An encoder on the back of a servo motor needs a lid against oil splashes and knocks, 20,000 a year. Measured rearward from the lid's rim, the lid must clear a 72 mm long base with screw heads up to 4.6 mm, a 58 mm board with sockets up to 21.6 mm and a spinning 14.9 mm hub up to 24.3 mm, and may be 40 mm long. It sits 0.8 mm off a bracket, over a seal, at four M3 threads at x ±30.5, y ±20, each under a recess 6.5 mm across and 1.5 mm deep; outside, it must stay within the 80 mm square frame and leave 10 mm screw heads free on the frame's diagonals, 45 mm from the axis.

The lid is a thin cup with four deep screw wells, cheap to repeat as an A380 die casting that needs no machining.

- It is 30.2 mm long with a 1.7 mm end wall, which leaves 4.2 mm behind the spinning hub.
- The corners are cut to a 39.9 mm radius, so the mounting screws' heads and key pass.
- Four spigots, 6.2 mm across and 2.3 mm long, enter the bracket's recesses. They locate the lid, and by touching the recess floors they hold the 0.8 mm gap, so tightening cannot crush the seal.
- The screws sit in wells on a 4.5 mm floor, so 12 mm screws are long enough and their heads stay inside the outline.
- Four blind pockets, 24 mm deep, core out the thick corners, which would otherwise cool slowly and turn porous.
- The outside has 1° draft and the inside 1.5°, so the lid leaves the die cleanly.

The part in build123d (millimetres):

```python
"""Encoder cover."""

import math
from build123d import *

FRAME = 80
WAIST_R = 39.9  # the corners stay free for the heads of M6 mounting screws, 10 across
BLOCK_W, BLOCK_R = 53, 3.5  # above and below
EAR_H, EAR_FLAT, EAR_TIP = 53, 34, 34.5  # at the sides
BLEND = 0.8
DRAFT, CORE_DRAFT = 1, 2
STACK_AT = 20.5
SHEET, SHEETS = 0.35, 100
STACK = SHEET * SHEETS
REAR_AT, REAR_L = STACK_AT + STACK, 24.5
BODY_L = 111
SEAM = 0.8
COVER_AT = REAR_AT + REAR_L + SEAM
COVER_L = BODY_L - COVER_AT
COVER_EDGE = 1
COVER_BORE = 76
COVER_END = 1.7
COVER_DRAFT = 1.5
COVER_SCREW_X, COVER_SCREW_Y, COVER_SEAT, COVER_WELL_D, COVER_BOSS_D = 30.5, 20, 4.5, 6.5, 10
SPIGOT_D = 6.2
SPIGOT_DEEP = 1.5
M3_CLEAR = 3.4
POCKET_X, POCKET_Y, POCKET_D, POCKET_DEEP = 21.7, 35.2, 6.2, 24
COVER_SPOTS = [(x, y) for y in (COVER_SCREW_Y, -COVER_SCREW_Y) for x in (COVER_SCREW_X, -COVER_SCREW_X)]


def slope(depth, angle):
    return depth * math.tan(math.radians(angle))


def outline(points, plane=Plane.XY):
    """A sketch through corners (u, v), or (u, v, radius) where the corner is rounded."""
    with BuildSketch(plane) as sketch:
        Polygon(*[p[:2] for p in points], align=None)
        for u, v, radius in (p for p in points if len(p) > 2):
            fillet(sketch.vertices().sort_by_distance((u, v, 0))[0], radius)
    return sketch.sketch


def half_section(points):
    """Corners (radius, z) of something round."""
    return outline(points, Plane.XZ)


def drafted(sketch, height, angle):
    """The sketch extruded, with its sides leaning in by the angle."""
    with BuildPart() as prism:
        extrude(sketch, amount=height)
        plane = Plane(sketch.faces()[0])
        draft(prism.faces().filter_by(lambda f: abs(f.normal_at().dot(plane.z_dir)) < 0.5), plane, math.copysign(1, height) * angle)
    return prism.part


def taper_pin(d, height, draft, down=False):
    """A cone that is d across at z = 0 and narrows by the draft, upward or downward."""
    with BuildPart() as pin:
        z = -height if down else height
        revolve(half_section([(0, 0), (d / 2, 0), (d / 2 - slope(height, draft), z), (0, z)]))
    return pin.part


def body_outline(z=0):
    with BuildSketch(Plane.XY.offset(z)) as sketch:
        Circle(WAIST_R)
        RectangleRounded(BLOCK_W, FRAME, BLOCK_R)
        ear = [(FRAME / 2, -EAR_FLAT / 2), (FRAME / 2, EAR_FLAT / 2), (EAR_TIP, EAR_H / 2), (-EAR_TIP, EAR_H / 2)]
        Polygon(*ear, *[(-x, -y) for x, y in ear], align=None)
        Rectangle(FRAME, FRAME, mode=Mode.INTERSECT)
        fillet(sketch.vertices().filter_by(lambda v: abs(math.hypot(v.X, v.Y) - WAIST_R) < 0.01 and max(abs(v.X), abs(v.Y)) < EAR_TIP), BLEND)
        fillet(sketch.vertices().filter_by(lambda v: abs(abs(v.X) - EAR_TIP) < 0.01 or abs(abs(v.Y) - EAR_FLAT / 2) < 0.01), 2 * BLEND)
    return sketch.sketch


def cover_screw_holes():
    with BuildPart() as holes:
        with Locations((0, 0, COVER_SEAT)), Locations(*COVER_SPOTS):
            add(taper_pin(M3_CLEAR, COVER_SEAT + SEAM + SPIGOT_DEEP, -CORE_DRAFT, down=True))
    return holes.part


pockets = [(x, y) for x in (POCKET_X, -POCKET_X) for y in (POCKET_Y, -POCKET_Y)]
with BuildPart() as cover:
    add(drafted(body_outline(), COVER_L, DRAFT))
    fillet(cover.faces().sort_by(Axis.Z)[-1].edges(), COVER_EDGE)
    with BuildSketch(mode=Mode.PRIVATE) as mouth:
        Circle(COVER_BORE / 2)
        with Locations(*COVER_SPOTS, *pockets):
            Circle(COVER_BOSS_D / 2, mode=Mode.SUBTRACT)
        fillet(mouth.vertices().filter_by(lambda v: abs(v.Y) > 1), 2.5)
    add(drafted(mouth.sketch, COVER_L - COVER_END, COVER_DRAFT), mode=Mode.SUBTRACT)
    fillet(cover.faces().filter_by(Plane.XY).sort_by(Axis.Z)[-2].edges(), BLEND)
    with Locations(*pockets):
        add(taper_pin(POCKET_D, POCKET_DEEP, CORE_DRAFT), mode=Mode.SUBTRACT)  # they core out the corners
    with Locations(*COVER_SPOTS):
        add(taper_pin(SPIGOT_D, SEAM + SPIGOT_DEEP, 2 * CORE_DRAFT, down=True))
        with Locations((0, 0, COVER_SEAT)):
            add(taper_pin(COVER_WELL_D, COVER_L, -COVER_DRAFT), mode=Mode.SUBTRACT)  # wells for the screws
    add(cover_screw_holes(), mode=Mode.SUBTRACT)

result = cover.part
```
